An electric actuator raises a digging unit by pushing on a cross beam, and a pair of these lugs holds its pin.

The beam is a 50 x 50 stainless tube with a 2 mm wall. Its rear face, flat over the middle 42, is zero. The pin has a 12 mm shoulder, 40 long, and lies 25 behind that face and 3 below the beam's centreline. Between the lugs goes the actuator's eye, 23 wide. From 24 behind the pin the rod is 28 thick, wider than the gap, and it swings a few degrees.

The push is at most 6 kN, nearly square to the beam's face, and shared by both lugs. There is no pull. Wet, salty sand falls on it all day. Make 40 a year.

Each lug passes 3 kN straight into the beam. The tube's face is only 2 mm thick and would dent under a narrow foot, so I make the root 42 high, the whole flat. The force then goes in next to the tube's top and bottom walls.

From there the lug tapers to 33 at the pin and 28 at its end. It ends 14 behind the pin's centre, 10 short of the thick part of the rod, which leaves it room to swing. The corners are rounded by 10.

I choose 8 mm plate. The pin presses on it with 3,000 / (12 x 8) = 31 MPa, which is low for 304. Two lugs of 8 with 23.8 between them also fill the pin's 40 mm shoulder but for 0.2.

The outline is laser cut, and the 12.2 hole is drilled in a jig for a true bore. 304 welds to the beam without a change of metal; then it is passivated.

The model, in CadQuery:

```python
"""Beam lug, in the machine's coordinates: x runs to the rear and z up.
The beam's rear face is at x = -175 and its centreline at z = 175; y = 0 is the middle of the plate."""

import cadquery as cq

CORE_TUBE = 50
LIFT_HEAD = (-150, 172)
LIFT_BEAM = (-200, 175)
LIFT_LUG_T = 8
LIFT_LUG_R = 14
LIFT_HOLE = 12.2

root, (x, z), r = LIFT_BEAM[0] + CORE_TUBE / 2, LIFT_HEAD, LIFT_LUG_R
outline = [
    (root, LIFT_BEAM[1] - CORE_TUBE / 2 + 4),
    (x + r, z - r),
    (x + r, z + r),
    (root, LIFT_BEAM[1] + CORE_TUBE / 2 - 4),
]

result = (
    cq.Workplane("XZ")
    .polyline(outline)
    .close()
    .moveTo(x, z)
    .circle(LIFT_HOLE / 2)
    .extrude(LIFT_LUG_T / 2, both=True)
    .edges("|Y")
    .edges(">X")
    .fillet(r - 4)
)
```
